A show robot stands on rubber balls, each hidden in a loose furry paw that can swivel on it. This part closes the paw from below.

What it meets, from the ball's centre:
- the ball, 44 mm across, which must reach the floor, 22 mm down;
- the lower edge of the paw's fur, 14 mm down: a rounded outline 118 mm wide and 120 mm long, its middle 7 mm toward the toes;
- a soft core above, which rests on the ball's upper half.

The paw mustn't ride up the leg when it catches on a strip. The closure has to bend with the paw and look like part of it. Needed: 240 a year.

The ball must pass far enough to stand on the floor, yet not so far that the paw climbs over it. A round hole does both, if its edge can't stretch. At 14 mm below its centre the ball is 2 × √(22² - 14²) = 33.9 mm across, so a 35 mm hole clears it. The hole is still 9 mm smaller than the ball, and its edge meets the ball after less than 1 mm of lift. Bare plush can't be trusted to stop the paw there: its edge need stretch only 26% (44 / 35 = 1.26) to slip over the ball, and plush with a knitted back can do that. So a closed loop of 1 mm polyester cord, 38 mm across, is oversewn to the inner face round the hole, with its ends lapped on the outer side and sewn together. The stitches draw it 0.2 mm into the plush, so its top lies 13.2 mm below the ball's centre, where the ball is 2 × √(22² - 13.2²) = 35.2 mm across. The loop is 37 mm wide inside: it clears the ball there, but is 7 mm smaller than the whole ball, and meets it after less than 2 mm of lift. Nor can a worn ball be drawn out through the loop: to change it, the sole's rim seam is unpicked.

The sole is a flat piece of the same 2 mm black plush as the paw, cut by laser and sewn on round its rim. Its outer face lies 16 mm below the ball's centre, so 6 mm of rubber stands out and the fabric stays off a level floor while the paw is level. A tilt of about 5° brings the toe edge down to the floor, and there the plush will wear. The hole is 7 mm behind the middle of the outline, as the toes reach further forward than the heel does back.

The part in CadQuery (millimetres):

```python
"""Sole. z = 0 is its outer face, 16 mm below the ball's centre; z points up, and the toes point to -y."""

import math
import cadquery as cq

FUR = 2
PAW_AT = (0, -7, 5)
PAW = (84, 85, 54)
PAW_UNDER = 24
PAW_FULL = 2.4
SOLE_Z = -14
SOLE_HOLE = 35
CORD_D = 1
CORD_LOOP = 38  # across the middle of the cord
CORD_SINK = 0.2  # the stitches draw it into the plush


def turned(y, z, angle):
    c, s = math.cos(math.radians(angle)), math.sin(math.radians(angle))
    return y * c - z * s, y * s + z * c


def oval(x, y, z, rx, ry, rz, n):
    u, v, w = abs(x) / rx + 1e-9, abs(y) / ry + 1e-9, abs(z) / rz + 1e-9
    g = (u ** n + v ** n + w ** n) ** (1 / n)
    return (g - 1) / math.hypot((u / g) ** (n - 1) / rx, (v / g) ** (n - 1) / ry, (w / g) ** (n - 1) / rz)


def paw_form(p):
    x, y, z = (v - c for v, c in zip(p, PAW_AT))
    return oval(x, y, z, *PAW[:2], PAW[2] if z > 0 else PAW_UNDER, PAW_FULL)


def touch(form, start, way):
    """Where a line from inside leaves the form."""
    (x, y, z), (u, v, w) = start, cq.Vector(way).normalized().toTuple()
    depth = lambda r: form((x + r * u, y + r * v, z + r * w))
    near, inside = 1, depth(1)
    while (outside := depth(far := near + max(-0.8 * inside, 3))) < 0:
        near, inside = far, outside
    for _ in range(4):
        r = near + (far - near) * inside / (inside - outside)
        near, inside, far, outside = (r, d, far, outside) if (d := depth(r)) < 0 else (near, inside, r, d)
    return x + r * u, y + r * v, z + r * w


def sole_rim():
    return [touch(paw_form, (0, PAW_AT[1], SOLE_Z), (*turned(0, 1, 15 * k), 0))[:2] for k in range(13)]


sole = (
    cq.Workplane("XY")
    .spline(sole_rim(), tangents=[(-1, 0), (1, 0)])
    .mirrorY()
    .moveTo(0, 0)
    .circle(SOLE_HOLE / 2)
    .extrude(FUR)
)

# the cord keeps the hole from stretching over the ball; its lap isn't drawn
cord = (
    cq.Workplane("XZ")
    .moveTo(CORD_LOOP / 2, FUR + CORD_D / 2 - CORD_SINK)
    .circle(CORD_D / 2)
    .revolve(360, (0, 0, 0), (0, 1, 0))
)

result = sole.union(cord)
```
